The last cell of an electrolyser stack has to be closed off. This part collects its hydrogen, takes its current and ends all the manifolds.

- Inner face: a carbon felt of 108 × 141 mm, and films 162 square. Origin at the centre, x to the right and y up as seen from the outer face.
- Hydrogen at 30 bar goes to 6 mm manifolds at (-67, 53) and (67, -53), which must stop here.
- Water with oxygen, at 3 bar, fills upright slots of 8.5 × 48 at (-67, 13), (-67, -41), (67, -13) and (67, 41), which must stop here too.
- A rubber seal, 1.2 wide and 0.9 high, ends 0.3 above the face. It follows a 111 × 144 loop with ears of radius 8 round the gas manifolds, and loops of 12.5 × 106 centred on (-67, -14) and (67, 14). Ties 0.8 high join the loops at y = -14 and 14, and end at the face.
- Outer face: 0.1 mm graphite foil on a flat copper plate.
- Dowels of 4 mm at (-71, 69), (71, -69) and (65, 75) pass through.
- Clamp 118 kN, up to 180 hot; 150 A; wet hydrogen at 70 °C.
- Quantity: 200 a year.

Nothing flows beyond this wafer, so only the dowel holes go through. The manifolds end against solid material, and the back stays flat for the foil.

I use heavily doped silicon, which carries the current and doesn't corrode or embrittle in wet hydrogen. Titanium contacts on ribs and back let the current through. It is 3 thick: the films load it in narrow bands, and it must spread that into the foil without bending much. Behind the channels 2.6 remains.

The inner face has 56 channels, 1.2 × 0.4 at 2.5 pitch, joined by a cross groove at each end. Two feeds of 0.8 lead to each gas manifold. The seal's grooves are 1.8 wide and 0.4 deep, so its lips have 0.7 of room; the ties' grooves go to 0.62.

The pattern is ground with diamond tools, with rounded roots and a 0.15 bevel round the outline against chipping.

CAD program (FreeCAD, mm):

```python
"""Cathode end wafer. Channelled on one side and pierced only for the dowels: the manifolds end here.

The inner face lies on z = 0 and looks down; the flat back is on top."""

import math
import FreeCAD as App
import Part
from FreeCAD import Vector

CELL = 162
INGOT_D = 212  # the wafers' corners are what is left of the round crystal
END_WAFER_T = 3  # spreads the films' load into the foil
WAFER_BEVEL = 0.15  # round the outline, against chipping
ACTIVE_W, ACTIVE_H, WINDOW_R = 107, 140, 2  # the cell's active area, 150 cm2
LIP_LAP = 2
DOWEL_X, DOWEL_Y = 71, 69  # the pair, from the stack's axis
KEY_X, KEY_Y = 65, 75  # the third
DOWEL_HOLE = 4.2  # in wafers, films and pads
CHANNELS, CHANNEL_STEP, CHANNEL_W = 56, 2.5, 1.2
FEED_W = 0.8  # narrow, since stiff film spans the feeds under load
GROOVE_DEPTH = 0.4
ROOT_R, FIELD_R = 0.15, 0.8  # at the root of every wall, and at the flow field's corners
HEADER_X = 52.5
PORT_X = -67
GAS_PORT_Y = 53
WATER_SLOT_Y = (13, -41)
WATER_SLOT_W, WATER_SLOT_L = 8.5, 48
GAS_MANIFOLD_D = 6
GROOVE_W = 1.8
BEAD_DEPTH = 0.62  # of the ties' grooves
RING_OFFSET, EAR_OFFSET = 2, 5  # from a manifold's edge to the middle of the lip that shuts it off, and of the one that takes it in
SEAL_BEND = 2.5  # least radius at the middle of a lip
TIE_W = 0.8
TIE_PLAY = 0.25
EAR_R = GAS_MANIFOLD_D / 2 + EAR_OFFSET
WATER_MIDDLE, WATER_SPAN = sum(WATER_SLOT_Y) / 2, WATER_SLOT_Y[0] - WATER_SLOT_Y[1] + WATER_SLOT_L  # over both slots of one side


def both_halves(points):
    return [*points, *[(-x, -y) for x, y in points]]


GAS_PORTS = both_halves([(PORT_X, GAS_PORT_Y)])
DOWELS = [*both_halves([(-DOWEL_X, DOWEL_Y)]), (KEY_X, KEY_Y)]
CATHODE_TIE = (PORT_X + WATER_SLOT_W / 2 + RING_OFFSET, -ACTIVE_W / 2 - LIP_LAP, WATER_MIDDLE)


def line(start, end):
    return Part.makeLine(Vector(*start), Vector(*end))


def bend(start, corner, end):
    """A quarter circle in place of a square corner."""
    start, corner, end = Vector(*start), Vector(*corner), Vector(*end)
    centre = start + end - corner
    middle = centre + (corner - centre) * ((start - centre).Length / (corner - centre).Length)
    return Part.Arc(start, middle, end).toShape()


def closed_face(half):
    """The face inside half an outline and the same half turned round the origin."""
    other = [edge.rotated(Vector(0, 0, 0), Vector(0, 0, 1), 180) for edge in half]
    return Part.Face(Part.Wire(half + other))


def rounded_rectangle(width, height, r):
    x, y = width / 2, height / 2
    return closed_face([
        line((x - r, y), (r - x, y)),
        bend((r - x, y), (-x, y), (-x, y - r)),
        line((-x, y - r), (-x, r - y)),
        bend((-x, r - y), (-x, -y), (r - x, -y)),
    ])


def slot(centres, width):
    x, r = centres / 2, width / 2
    return closed_face([
        line((x, r), (-x, r)),
        Part.Arc(Vector(-x, r), Vector(-x - r, 0), Vector(-x, -r)).toShape(),
    ])


def cathode_lips(grown=0):
    """What the middles of the cathode's lips enclose, grown all round: the felt with an ear round each gas manifold, and the water manifolds."""
    x, y = ACTIVE_W / 2 + LIP_LAP + grown, ACTIVE_H / 2 + LIP_LAP + grown
    r = WINDOW_R + LIP_LAP + grown
    ear_r = EAR_R + grown
    top, bottom = GAS_PORT_Y + ear_r, GAS_PORT_Y - ear_r
    root_r = SEAL_BEND - grown
    felt = closed_face([
        line((x - r, y), (r - x, y)),
        bend((r - x, y), (-x, y), (-x, y - r)),
        line((-x, y - r), (-x, top + root_r)),
        bend((-x, top + root_r), (-x, top), (-x - root_r, top)),
        line((-x - root_r, top), (PORT_X, top)),
        Part.Arc(Vector(PORT_X, top), Vector(PORT_X - ear_r, GAS_PORT_Y), Vector(PORT_X, bottom)).toShape(),
        line((PORT_X, bottom), (-x - root_r, bottom)),
        bend((-x - root_r, bottom), (-x, bottom), (-x, bottom - root_r)),
        line((-x, bottom - root_r), (-x, r - y)),
        bend((-x, r - y), (-x, -y), (r - x, -y)),
    ])
    ring = 2 * (RING_OFFSET + grown)
    water = rounded_rectangle(WATER_SLOT_W + ring, WATER_SPAN + ring, SEAL_BEND + grown)
    return [felt, *[water.translated(Vector(*point)) for point in both_halves([(PORT_X, WATER_MIDDLE)])]]


def groove(face, depth=GROOVE_DEPTH):
    """What is taken out of a wafer's lower face at z = 0."""
    cut = face.extrude(Vector(0, 0, depth))
    root = [edge for edge in cut.Edges if edge.CenterOfMass.z > depth - 0.01]
    return cut.makeChamfer(ROOT_R, root)  # the root's radius is drawn as its chord


def flow_field(manifolds, mouth):
    """Parallel channels inside a border, and the feeds that open into each manifold's mouth."""
    rows = [(k - (CHANNELS - 1) / 2) * CHANNEL_STEP for k in range(CHANNELS)]
    width, height, feed_l = 2 * HEADER_X, 2 * rows[-1], abs(PORT_X) - HEADER_X
    inner_w, inner_h = width - CHANNEL_W, height - CHANNEL_W
    border = rounded_rectangle(width + CHANNEL_W, height + CHANNEL_W, FIELD_R)
    border = border.cut(Part.makePlane(inner_w, inner_h, Vector(-inner_w / 2, -inner_h / 2, 0))).Faces[0]
    channel = groove(Part.makePlane(width, CHANNEL_W, Vector(-width / 2, -CHANNEL_W / 2, 0)))
    feed = groove(slot(feed_l, FEED_W))
    channels = [channel.translated(Vector(0, row, 0)) for row in rows[1:-1]]
    feeds = [feed.translated(Vector(x - math.copysign(feed_l / 2, x), row, 0))
             for x, y in manifolds for row in rows if abs(row - y) + FEED_W < mouth / 2]
    return groove(border).multiFuse(channels + feeds).removeSplitter()


def seal_grooves():
    """The grooves of the cathode's lips."""
    return [groove(outer.cut(inner).Faces[0])
            for outer, inner in zip(cathode_lips(GROOVE_W / 2), cathode_lips(-GROOVE_W / 2))]


def tie_grooves(start, end, y):
    """The ties' grooves. They reach to the middle of a lip, whose other half keeps an unbroken floor."""
    width = TIE_W + 2 * TIE_PLAY
    tie = groove(slot(end - start - width, width), BEAD_DEPTH)
    return [tie.translated(Vector(*point)) for point in both_halves([((start + end) / 2, y)])]


def plain_wafer(thickness):
    wafer = Part.makeBox(CELL, CELL, thickness, Vector(-CELL / 2, -CELL / 2, 0))
    wafer = wafer.common(Part.makeCylinder(INGOT_D / 2, thickness)).Solids[0]
    # the outline's edges on both faces
    rims = [edge for edge in wafer.Edges if abs(edge.CenterOfMass.z - thickness / 2) > thickness / 2 - 0.01]
    wafer = wafer.makeChamfer(WAFER_BEVEL, rims)
    return wafer.cut([Part.makeCylinder(DOWEL_HOLE / 2, thickness, Vector(x, y, 0)) for x, y in DOWELS])


thickness = END_WAFER_T

wafer = plain_wafer(thickness)
# the hydrogen channels and the seal's grooves
wafer = wafer.cut(flow_field(GAS_PORTS, GAS_MANIFOLD_D))
wafer = wafer.cut(seal_grooves())
wafer = wafer.cut(tie_grooves(*CATHODE_TIE))

result = wafer.removeSplitter()
Part.show(result)
```
